This piece tells a slotted light sensor that a carriage has reached the end of its travel. Measure out from the carriage's side face and up from the bed. The carriage has two M3 threads, one above the other at heights 64.7 and 70.5, and its face starts at height 59. The fixed sensor's slot lies 7.5 to 13.5 mm out, with its floor at height 22; the beam, 0.8 mm wide, fills heights 27.9 to 29.1. The signal must come when the carriage is 7 mm short of its bumper, with the leading edge 6 mm past the screws, and must hold until it rests there. A fixed rib stands 3 mm out below height 24. It carries no load but accelerates with the carriage. Two are fitted to each stage, 1,000 a year.

The beam lies about 40 mm below the screws and 10 mm further out, so a strip with two bends reaches it. I laser cut it from 1 mm stainless 304, which needs no coating and stays opaque and clean at the edge.

The strip runs down the carriage's face, steps out at height 60 and drops to 26. The blade then stands 11 to 12 mm out, with at least 1.5 mm to either arm, and covers the beam by 1.9 mm while staying 4 mm off the slot's floor. A width of 12 mm puts each edge 6 mm from the screws and keeps the beam blocked through the last 7 mm to the bumper.

Two screws stop it turning. A knock of about 10 N at the tip bends it: 10 × 35.9/2 = 180 MPa just below the lower screw's head, near yield. That is acceptable for a part that carries nothing.

The part in CadQuery (millimetres):

```python
"""Flag. y = 0 bears on the carriage; heights are those above the base's underside."""

import cadquery as cq

FLAG_W = 12
FLAG_T = 1
FLAG_R = 1
FLAG_TOP, FLAG_STEP, FLAG_TIP, FLAG_OUT = 73.5, 60, 26, 12
FLAG_SCREW_Z = (70.5, 64.7)
CLEAR = {3: 3.4, 4: 4.5}

t, r = FLAG_T, FLAG_R
flag = (
    cq.Workplane("YZ")
    .moveTo(0, FLAG_TOP)
    .lineTo(-t, FLAG_TOP)
    .lineTo(-t, FLAG_STEP + r)
    .tangentArcPoint((-t - r, FLAG_STEP), relative=False)
    .lineTo(-FLAG_OUT + r + t, FLAG_STEP)
    .tangentArcPoint((-FLAG_OUT, FLAG_STEP - r - t), relative=False)
    .lineTo(-FLAG_OUT, FLAG_TIP)
    .lineTo(t - FLAG_OUT, FLAG_TIP)
    .lineTo(t - FLAG_OUT, FLAG_STEP - t - r)
    .tangentArcPoint((t - FLAG_OUT + r, FLAG_STEP - t), relative=False)
    .lineTo(-r - t, FLAG_STEP - t)
    .tangentArcPoint((0, FLAG_STEP + r), relative=False)
    .close()
    .extrude(FLAG_W / 2, both=True)
)
flag = flag.edges("|Y and (<Z or >Z)").fillet(r)
flag = (
    flag.copyWorkplane(cq.Workplane("ZX"))
    .pushPoints([(z, 0) for z in FLAG_SCREW_Z])
    .hole(CLEAR[3], t)
)

result = flag
```
